On this servo motor the electronics box stands above the motor, and a piece between them carries it and lets the leads through. Datum: z = 0 is the motor's milled flat; x runs rearward along the shaft, y across.

- Motor: flat 77 wide, from x = -83.5 to 61.5, with a seam across it at x = 6.5 that can't be sealed over. M5 threads at x = -68.5 and 39.5, y = ±27. In front of the flat and behind it, the motor rises 1 mm higher.
- Leads come up through 24 x 34 at x = 30.5.
- Box: underside at z = 31, 126 wide, from x = -90 to 96. M5 screws come down at x = -72 and 74, y = ±53.5, and enter 8.5 mm. Dowels of 4 mm at (-50, -53.5) and (40, 53.5).
- A socket 22 mm in diameter must pass lengthwise at y = ±58.3, z = -9.7.
- Someone may lift the unit by the box: 144 N.
- IP65, earthed through the metal; 10,000 a year.

It is a hollow, thin-walled tray that must conduct to earth, and 10,000 a year carry a die. That makes it a pressure die casting in A380, milled only where it bears on the motor and carries the box.

The foot is 94 wide and sweeps out in a cove to 126 at the top, so the socket passes below. Its underside clears the motor's crown by 0.7 mm.

A milled land, 140 x 76, sits metal to metal on the flat and gives the earth path. It has two separate gasket recesses, 47 x 72 and 2.4 deep, one on each side of the seam. The rear one surrounds the leads' window.

The foot screws go in from above and clamp through solid bosses, so the floor isn't bent. Walls are about 5 mm. Inside them, columns hold 10.5 mm of M5 thread for the box.

The top edge is stepped down 1.6 mm round a lip. A gasket lies outside the lip, and the lip stops its squeeze.

The model, in FreeCAD:

```python
"""Adapter."""

import math
import FreeCAD as App
import Part
from FreeCAD import Vector

STOCK = 0.6
POINT = 140  # drill point
PITCH = {3: 0.5, 4: 0.7, 5: 0.8, 6: 1.0, 10: 1.5}
CLEAR = {3: 3.4, 4: 4.5, 5: 5.5, 6: 6.6}
TOP = 69
TOP_FACET, TOP_END = (45.1, 64), (38.5, 68.2)
DOWEL_D = 4
DOWEL_L = 12
FLAT_Y = 68
FOOT_SCREW_X, FOOT_SCREW_Y = (85, 193), 27
LEAD_X, LEAD_L, LEAD_W = 184, 24, 34  # opening for the leads
DRIVE_X, DRIVE_L, DRIVE_W, CORNER_R = 153.5, 193, 142, 2.5
ADAPTER_H = 31
WAIST_FRONT, WAIST_REAR, WAIST_W = -90, 96.3, 126
FOOT_W, FOOT_DROP, FOOT_FRONT, COVE_Z, COVE_R, BAND_Z, BAND_R = 94, 3.3, -88, 5.2, 9, 13.5, 4
ADAPTER_FLOOR, ADAPTER_WALL, LAND, LAND_W, LAND_RIM = 5.5, 5.2, (-81, 59), 76, 2
GASKET_SET = 1.6
FOOT_GASKET_SET = 2.4
FOOT_RECESS = (47, LAND_W - 2 * LAND_RIM)
FOOT_BOSS_D = 9
FOOT_SEAT = 6.5
FOOT_GASKET_X = (LAND[0] + LAND_RIM + FOOT_RECESS[0] / 2, LAND[1] - LAND_RIM - FOOT_RECESS[0] / 2)
WAIST_STOP = 3.8
BOX_SCREW_X, BOX_SCREW_Y = (-72, 74), 53.5
BOX_DOWELS = [(-50, -BOX_SCREW_Y), (40, BOX_SCREW_Y)]
FOOT_SCREWS = [(x - DRIVE_X, y) for x in FOOT_SCREW_X for y in (-FOOT_SCREW_Y, FOOT_SCREW_Y)]
BOX_SCREWS = [(x, y) for x in BOX_SCREW_X for y in (-BOX_SCREW_Y, BOX_SCREW_Y)]
BOX_THREAD = 10.5

XZ = App.Rotation(Vector(1, 0, 0), 90)
YZ = App.Rotation(Vector(1, 1, 1), 120)


def outline(points, plane):
    """A wire through corners (x, y), or (x, y, radius) where they are rounded."""
    corners = [plane.multVec(Vector(p[0], p[1], 0)) for p in points]
    count = len(points)
    arcs, ends = [], []
    for i, p in enumerate(corners):
        if len(points[i]) < 3:
            arcs.append(None)
            ends.append((p, p))
            continue
        r = points[i][2]
        before = (corners[i - 1] - p).normalize()
        after = (corners[(i + 1) % count] - p).normalize()
        half = before.getAngle(after) / 2
        start = p + before * (r / math.tan(half))
        end = p + after * (r / math.tan(half))
        middle = p + (before + after).normalize() * (r / math.sin(half) - r)
        arcs.append(Part.Arc(start, middle, end).toShape())
        ends.append((start, end))
    edges = []
    for i in range(count):
        if arcs[i]:
            edges.append(arcs[i])
        edges.append(Part.LineSegment(ends[i][1], ends[(i + 1) % count][0]).toShape())
    return Part.Wire(edges)


def plan(x0, x1, width, r, z=0, y=0):
    y0, y1 = y - width / 2, y + width / 2
    return outline([(x0, y0, r), (x1, y0, r), (x1, y1, r), (x0, y1, r)],
                   App.Placement(Vector(0, 0, z), App.Rotation()))


def loft(*sections):
    return Part.makeLoft(list(sections), True, True)


def cone(d0, z0, d1, z1, x, y):
    return Part.makeCone(d0 / 2, d1 / 2, z1 - z0, Vector(x, y, z0))


def core_d(d):
    return round(d - PITCH[d], 1)


def drill_depth(d, thread):
    return thread + 2 * PITCH[d]


def tip(d):
    return d / 2 / math.tan(math.radians(POINT / 2))


def drilled(d, depth):
    """A blind hole from z = 0 down."""
    hole = Part.makeCylinder(d / 2, depth, Vector(0, 0, -depth))
    return hole.fuse(Part.makeCone(0, d / 2, tip(d), Vector(0, 0, -depth - tip(d))))


def tapped(d, thread):
    """A blind tapped hole from z = 0 down."""
    hole = drilled(core_d(d), drill_depth(d, thread))
    return hole.fuse(Part.makeCylinder(d / 2, thread, Vector(0, 0, -thread)))


def saddle():
    """The crowned top of the motor's frame, with its facets."""
    def at(y, z):
        return Vector(-DRIVE_L, y, z + 0.7 - FLAT_Y)

    # the facets run on below the foot
    y, z = 2 * TOP_FACET[0] - TOP_END[0], 2 * TOP_FACET[1] - TOP_END[1]
    left, right = at(-TOP_END[0], TOP_END[1]), at(*TOP_END)
    section = Part.Wire([
        Part.LineSegment(at(-y, z), left).toShape(),
        Part.Arc(left, at(0, TOP), right).toShape(),
        Part.LineSegment(right, at(y, z)).toShape(),
        Part.LineSegment(at(y, z), at(-y, z)).toShape(),
    ])
    return Part.Face(section).extrude(Vector(2 * DRIVE_L, 0, 0))


def waist(inset, z=0):
    return plan(WAIST_FRONT + inset, WAIST_REAR - inset, WAIST_W - 2 * inset, max(CORNER_R - inset, 2), z)


def foot_recess(inset, z=0, x=0):
    return plan(x + inset - FOOT_RECESS[0] / 2, x + FOOT_RECESS[0] / 2 - inset, FOOT_RECESS[1] - 2 * inset, max(CORNER_R - inset, 2), z)


def lead_window(grow, z):
    x = LEAD_X - DRIVE_X
    return plan(x - LEAD_L / 2 - grow, x + LEAD_L / 2 + grow, LEAD_W + 2 * grow, 8 + grow, z)


def slab(grow, z, height):
    """A block wider than the drive, from z up."""
    return Part.makeBox(DRIVE_L + 2 * grow, DRIVE_W + 2 * grow, height,
                        Vector(-DRIVE_L / 2 - grow, -DRIVE_W / 2 - grow, z))


def rabbet(inside, z):
    """All that lies above z outside a wire."""
    return slab(20, z, 5).cut(Part.Face(inside).extrude(Vector(0, 0, 5)))


def adapter_casting():
    top = ADAPTER_H + STOCK
    cove = [(FOOT_W / 2, -FOOT_DROP), (FOOT_W / 2 + 0.5, COVE_Z, COVE_R), (WAIST_W / 2 - 0.3, BAND_Z, BAND_R), (WAIST_W / 2, top)]
    cove += [(-p[0], *p[1:]) for p in reversed(cove)]
    side = [(FOOT_FRONT, -FOOT_DROP), (WAIST_FRONT + 0.3, BAND_Z + 4, 30), (WAIST_FRONT, top), (WAIST_REAR, top), (WAIST_REAR - 0.6, -FOOT_DROP)]

    room = loft(plan(WAIST_FRONT + 6.5, WAIST_REAR - 6, FOOT_W - 11, 4, ADAPTER_FLOOR),
                waist(ADAPTER_WALL + 0.4, BAND_Z + 2.5),
                waist(ADAPTER_WALL, top))
    for x, y in BOX_SCREWS + BOX_DOWELS:
        y += math.copysign(5, y)
        room = room.cut(loft(plan(x - 5.2, x + 5.2, 20.4, 5, 0, y), plan(x - 4.6, x + 4.6, 19.2, 4.5, top, y)))

    side_wire = outline(side, App.Placement(Vector(0, -WAIST_W, 0), XZ))
    cove_wire = outline(cove, App.Placement(Vector(-DRIVE_L, 0, 0), YZ))
    body = Part.Face(side_wire).extrude(Vector(0, 2 * WAIST_W, 0))
    body = body.common(Part.Face(cove_wire).extrude(Vector(2 * DRIVE_L, 0, 0)))
    body = body.makeFillet(CORNER_R, [e for e in body.Edges if e.BoundBox.ZLength > 0.01])
    body = body.cut(saddle())
    # the land that bears on the motor, and the gaskets' recesses
    body = body.fuse(loft(plan(*LAND, LAND_W, 5, -STOCK), plan(LAND[0] - 0.3, LAND[1] + 0.3, LAND_W + 0.6, 5, 3)))
    for x in FOOT_GASKET_X:
        body = body.cut(loft(foot_recess(-0.2, -1, x), foot_recess(0, FOOT_GASKET_SET, x)))
    body = body.cut(room)
    # the screws clamp through solid bosses
    for x, y in FOOT_SCREWS:
        body = body.fuse(cone(FOOT_BOSS_D - 0.2, -STOCK, FOOT_BOSS_D, FOOT_GASKET_SET, x, y))
        body = body.fuse(cone(FOOT_BOSS_D + 2, ADAPTER_FLOOR, FOOT_BOSS_D + 1, FOOT_SEAT, x, y))
    return body.cut(adapter_window())


def adapter_window():
    return loft(lead_window(0, FOOT_GASKET_SET), lead_window(0.2, ADAPTER_FLOOR + 1))


part = adapter_casting()
part = part.cut(Part.makeBox(LAND[1] - LAND[0] + 2, LAND_W + 1, 1, Vector(LAND[0] - 1, -(LAND_W + 1) / 2, -1)))
part = part.cut(slab(5, ADAPTER_H, 2))
part = part.cut(rabbet(waist(WAIST_STOP, ADAPTER_H - GASKET_SET), ADAPTER_H - GASKET_SET))
for x, y in FOOT_SCREWS:
    part = part.cut(Part.makeCylinder(CLEAR[5] / 2, 20, Vector(x, y, -5)))
for x, y in BOX_SCREWS:
    part = part.cut(tapped(5, BOX_THREAD).translated(Vector(x, y, ADAPTER_H)))
for x, y in BOX_DOWELS:
    part = part.cut(drilled(DOWEL_D, DOWEL_L / 2 + 1).translated(Vector(x, y, ADAPTER_H)))

result = part.removeSplitter()
Part.show(result)
```
